One pivot of a lifting motor bracket carries five things on a single M8 bolt: an arm with two walls, two cheeks and two latch rails, with a spring's eye between the arm's walls. This part lets them turn while the bolt stays tight.
- All sheets are 2.5 mm stainless. On each side a 2 mm nylon washer lies between arm and cheek, and another between cheek and rail. The outermost faces, those of the rails, are 31.8 mm either side of the middle.
- Side play wanted: 0.3 mm at each end.
- The bolt is tightened to 10 Nm, about 6.3 kN.
- The arm's two walls press with 3.4 kN together.
- Movement is slow and occasional, greased, in salt water.
- One per bracket, 2,000 a year.

If the bolt clamped the sheets directly, they would bind, and if it were left loose, they would wear on its thread. So a tube takes the clamping, and everything turns on its outside.

It is hard-drawn phosphor bronze, which runs against stainless steel without seizing and stands salt water. Drawn tube only needs sawing to length: 2 × (31.8 + 0.3) = 64.2 mm, so the bolt's head and nut stop on the tube and leave the play.

The outside is 10 mm. Two arm walls then bear 3,400 / (2 × 10 × 2.5) = 68 MPa. The bore is 8.1 mm, close to the bolt, which backs the thin wall. The section is 27 mm², so tightening puts 6,300 / 27 = 230 MPa on it. That is why the torque must not go above 10 Nm.

The part in FreeCAD (millimetres):

```python
"""Rail sleeve. Passes through the lower arm, the carrier and the rails, and is clamped between the bolt's head and nut."""

import FreeCAD as App
import Part
from FreeCAD import Vector

SLEEVE_D = 10
SLEEVE_BORE = 8.1
SIDE_PLAY = 0.3
NYLON = 2
SHEET = 2.5
ARM_WIDTH = 45
CHEEK_IN = ARM_WIDTH / 2 + NYLON + SIDE_PLAY
CHEEK_OUT = CHEEK_IN + SHEET
RAIL_IN = CHEEK_OUT + NYLON
RAIL_OUT = RAIL_IN + SHEET
RAIL_SLEEVE_END = RAIL_OUT + SIDE_PLAY
outside = SLEEVE_D
bore = SLEEVE_BORE
length = 2 * RAIL_SLEEVE_END

result = Part.makeCylinder(outside / 2, length).cut(Part.makeCylinder(bore / 2, length))
Part.show(result)
```
